A loading column travels along the outside of a test cage. A plate at its foot and another at its top join it to the cage's horizontal beams.

- Column: 90 mm square, with vertical grooves for M8 nuts 22.5 mm either side of its middle.
- Beam: 90 mm high, with grooves 22.5 and 67.5 mm above its lower edge. A slot bar in each groove has M6 threads 85 mm and M8 threads 125 mm either side of the column's middle.
- M6 screws set the running play; knobs in the M8 threads lock the column.
- The gap between column and beam is 12 mm, and the face toward the beam must slide freely.
- Worst load: 830 N pulling away from the beam, together with 195 N m of twist about the column.
- 120 a year.

The gap fixes the thickness at 12 mm, so the question is whether a plate that thin is strong enough. The twist puts 195 / 0.25 = 780 N on one pair of knobs, and the pull adds 415 N. That acts 102.5 mm from the column's screws and bends the plate by 122 N m. Across a section weakened by two countersinks, 84 mm wide, the stress is 61 MPa, which 6061 carries easily.

The plate is 300 × 120 mm, laser cut, drilled in a jig and anodised. At 300 mm long it has 25 mm beyond the knobs. At 120 mm high it lets the column's four M8 screws stand 80 mm apart vertically, which steadies the column. They are countersunk from the beam's side, so no head drags on the beam.

CAD program (build123d, mm):

```python
"""Slide plate."""

from build123d import *

GRID = 45
SLOT = GRID / 2  # from an edge to the first slot
PLATE = 12  # thickness, which fills the gap between column and beam
ROWS = (SLOT, SLOT + GRID)
SLIDE_PLATE = (300, 120)
SLIDE_KNOB_X = 125
SLIDER_X = 85
COLUMN_HOLES = [(u, v) for u in (-SLOT, SLOT) for v in (20, 100)]
CLEAR = {3: 3.4, 4: 4.5, 5: 5.5, 6: 6.6, 8: 9}
SINK = 2.24
X, Y, Z = Vector(1, 0, 0), Vector(0, 1, 0), Vector(0, 0, 1)
DOWN = (Align.CENTER, Align.CENTER, Align.MAX)


def face(origin, normal=Z, x=None):
    """A work plane."""
    normal = Vector(normal)
    return Plane(origin, x or (Y if abs(normal.X) > 0.9 else X), normal)


def level(z):
    return Plane.XY.offset(z)


def both(size):
    return (-size / 2, size / 2)


def drill(plane, spots, d, depth):
    with Locations(plane), Locations(*spots):
        Cylinder(d / 2, depth, align=DOWN, mode=Mode.SUBTRACT)


def countersink(plane, spots, d, depth):
    drill(plane, spots, CLEAR[d], depth)
    with Locations(plane), Locations(*spots):
        Cone(CLEAR[d] / 2, SINK * d / 2, (SINK * d - CLEAR[d]) / 2, align=DOWN, mode=Mode.SUBTRACT)


def outline(points, radius=0, plane=Plane.XY):
    with BuildSketch(plane) as sketch:
        Polygon(*points, align=None)
        if radius:
            fillet(sketch.vertices(), radius)
    return sketch.sketch


def sheet(points, thickness, radius=3):
    """A plate on z = 0 with rounded corners."""
    extrude(outline(points, radius), thickness, dir=Z)


def oblong(xs, ys):
    return [(xs[0], ys[0]), (xs[1], ys[0]), (xs[1], ys[1]), (xs[0], ys[1])]


with BuildPart() as plate:
    sheet(oblong(both(SLIDE_PLATE[0]), (0, SLIDE_PLATE[1])), PLATE)
    drill(level(PLATE), [(s * SLIDE_KNOB_X, v) for s in (-1, 1) for v in ROWS], CLEAR[8], PLATE)
    drill(level(PLATE), [(s * SLIDER_X, v) for s in (-1, 1) for v in ROWS], CLEAR[6], PLATE)
    countersink(face((0, 0, 0), -Z, -X), COLUMN_HOLES, 8, PLATE)

result = plate.part
```
